At its inner end a power supply takes in cooling air and plugs into a library's socket. One part must close that end. In mm, x is from the centreline, y back from the faceplate's front, z from the underside.

- Pass 3.4 l/s of air; no hole over 5 wide. Parts at 385 V lie behind it.
- Seat on the base's tabs at y 198, with M3 fixings at (x, z) (±40, 27) and (±40, 70).
- Fit in the cover: inside x ±49 and z 79.5, with notches 6 wide and 2 deep in its back edges at z 26 and 51.
- Let a circuit board's tongue through: 58.2 wide, z 6 to 7.6, from y 183 to 196.
- Leave room for the socket round the tongue: 80 long, z 1.8 to 11.8, reaching in to y 189. The floor's top is at z 1, the walls at x ±47.9.
- Go on last, from behind.
- 20,000 a year.

The panel has to be open to air yet closed round the tongue, so it is one strip of 1.0 mm galvanised steel bent twice in a progressive die.

The upright face has 136 holes of 5 mm, staggered at 6.2. Together they give 2,670 mm², 43% of the face, and 3.4 l/s passes at 1.3 m/s. Holes are left out round the four fixings.

Below z 16 the sheet turns inward as a shelf, its underside at z 14, which roofs the socket. At y 183 to 184 it turns down as a screen, ending 0.3 above the floor. The socket stops 5 mm short of it.

A slot of 59.8 x 3.2 in the screen gives the tongue 0.8 all round, so the panel slides on from behind.

Four side tabs, 5.6 wide, lie in the cover's notches with 0.2 of play each side. Tumbling takes the burrs off.

The model, in FreeCAD:

```python
"""End panel."""

import math
import FreeCAD as App
import Part
from FreeCAD import Vector

RAIL_TOP = 14
T, BEND, CORNER = 1, 1, 1
FOLD = BEND + T
HALF, TOP, BACK = 50, 80.5, 199  # over the cover
NOTCH_Z = (26, 51)
NOTCH_W = 6
BACK_TABS = [(27, 18), (70, 12)]
BACK_X = 40
BACK_HOLE = 3.4
GUIDE_AT, BACK_SCREWS = ([(-BACK_X, z), (BACK_X, z)] for z, _ in BACK_TABS)  # two pins for the backplane and two screws hold the end panel
SHELF_W, SCREEN_Y, SCREEN_PLAY = 95, 183, 0.8  # the end panel roofs the fingers and closes round their tongue
VENT_D, VENT_PITCH, VENT_COLUMNS, VENT_ROWS, VENT_Z = 5, 6.2, 15, 11, 48
BOARD_T = 1.6
BOARD_Z = 6
TONGUE_HALF = 29.1
VENT_GRID = [((i - (VENT_COLUMNS - 1 - j % 2) / 2) * VENT_PITCH, VENT_Z + (j - (VENT_ROWS - 1) / 2) * VENT_PITCH * math.sqrt(3) / 2)
             for j in range(VENT_ROWS) for i in range(VENT_COLUMNS - j % 2)]
VENTS = [at for at in VENT_GRID if all(math.dist(at, fixing) > VENT_PITCH + T for fixing in BACK_SCREWS + GUIDE_AT)]


def end_outline():
    """The end panel above its bend, (x, z): its tabs lie in the cover's notches."""
    side, tab, top = HALF - T - 0.2, NOTCH_W / 2 - 0.2, TOP - T - 0.2
    right = [(side, RAIL_TOP + FOLD)]
    for z in NOTCH_Z:
        right += [(side, z - tab), (HALF, z - tab), (HALF, z + tab), (side, z + tab)]
    right += [(side, top - T), (side - T, top)]
    return right + [(-x, z) for x, z in right[::-1]]


def strip_point(y, z):
    return Vector(-SHELF_W / 2, y, z)


def line(start, end):
    return Part.LineSegment(strip_point(*start), strip_point(*end)).toShape()


def bend(start, centre, end):
    """A quarter turn about centre, all in (y, z)."""
    radius = math.dist(start, centre)
    mid = [c + (s + e - 2 * c) * math.sqrt(0.5) for s, c, e in zip(start, centre, end)]
    return Part.Arc(strip_point(*start), strip_point(*mid), strip_point(*end)).toShape() if radius else None


SCREEN_END = T + 0.3

outline = [Vector(x, BACK, z) for x, z in end_outline()]
panel = Part.Face(Part.makePolygon(outline + outline[:1])).extrude(Vector(0, -T, 0))
holes = [Part.makeCylinder(VENT_D / 2, T, Vector(x, BACK, z), Vector(0, -1, 0)) for x, z in VENTS]
holes += [Part.makeCylinder(BACK_HOLE / 2, T, Vector(x, BACK, z), Vector(0, -1, 0)) for x, z in BACK_SCREWS + GUIDE_AT]
panel = panel.cut(holes)

# shelf and screen, one folded strip in (y, z)
upper = (BACK - FOLD, RAIL_TOP + FOLD)
lower = (SCREEN_Y + FOLD, RAIL_TOP + T - FOLD)
profile = Part.Wire([
    bend((BACK, RAIL_TOP + FOLD), upper, (BACK - FOLD, RAIL_TOP)),
    line((BACK - FOLD, RAIL_TOP), (SCREEN_Y + FOLD, RAIL_TOP)),
    bend((SCREEN_Y + FOLD, RAIL_TOP), lower, (SCREEN_Y + T, RAIL_TOP - BEND)),
    line((SCREEN_Y + T, RAIL_TOP - BEND), (SCREEN_Y + T, SCREEN_END)),
    line((SCREEN_Y + T, SCREEN_END), (SCREEN_Y, SCREEN_END)),
    line((SCREEN_Y, SCREEN_END), (SCREEN_Y, RAIL_TOP + T - FOLD)),
    bend((SCREEN_Y, RAIL_TOP + T - FOLD), lower, (SCREEN_Y + FOLD, RAIL_TOP + T)),
    line((SCREEN_Y + FOLD, RAIL_TOP + T), (BACK - FOLD, RAIL_TOP + T)),
    bend((BACK - FOLD, RAIL_TOP + T), upper, (BACK - T, RAIL_TOP + FOLD)),
    line((BACK - T, RAIL_TOP + FOLD), (BACK, RAIL_TOP + FOLD)),
])
strip = Part.Face(profile).extrude(Vector(SHELF_W, 0, 0))
strip = strip.makeFillet(CORNER, [e for e in strip.Edges
                                  if e.BoundBox.ZMax < SCREEN_END + 0.01 and e.BoundBox.XLength < 0.01])

slot_w, slot_h = 2 * (TONGUE_HALF + SCREEN_PLAY), BOARD_T + 2 * SCREEN_PLAY
tongue_slot = Part.makeBox(slot_w, T, slot_h, Vector(-slot_w / 2, SCREEN_Y, BOARD_Z + BOARD_T / 2 - slot_h / 2))
tongue_slot = tongue_slot.makeFillet(CORNER, [e for e in tongue_slot.Edges if e.BoundBox.YLength > T / 2])

result = panel.fuse(strip).cut(tongue_slot).removeSplitter()
Part.show(result)
```
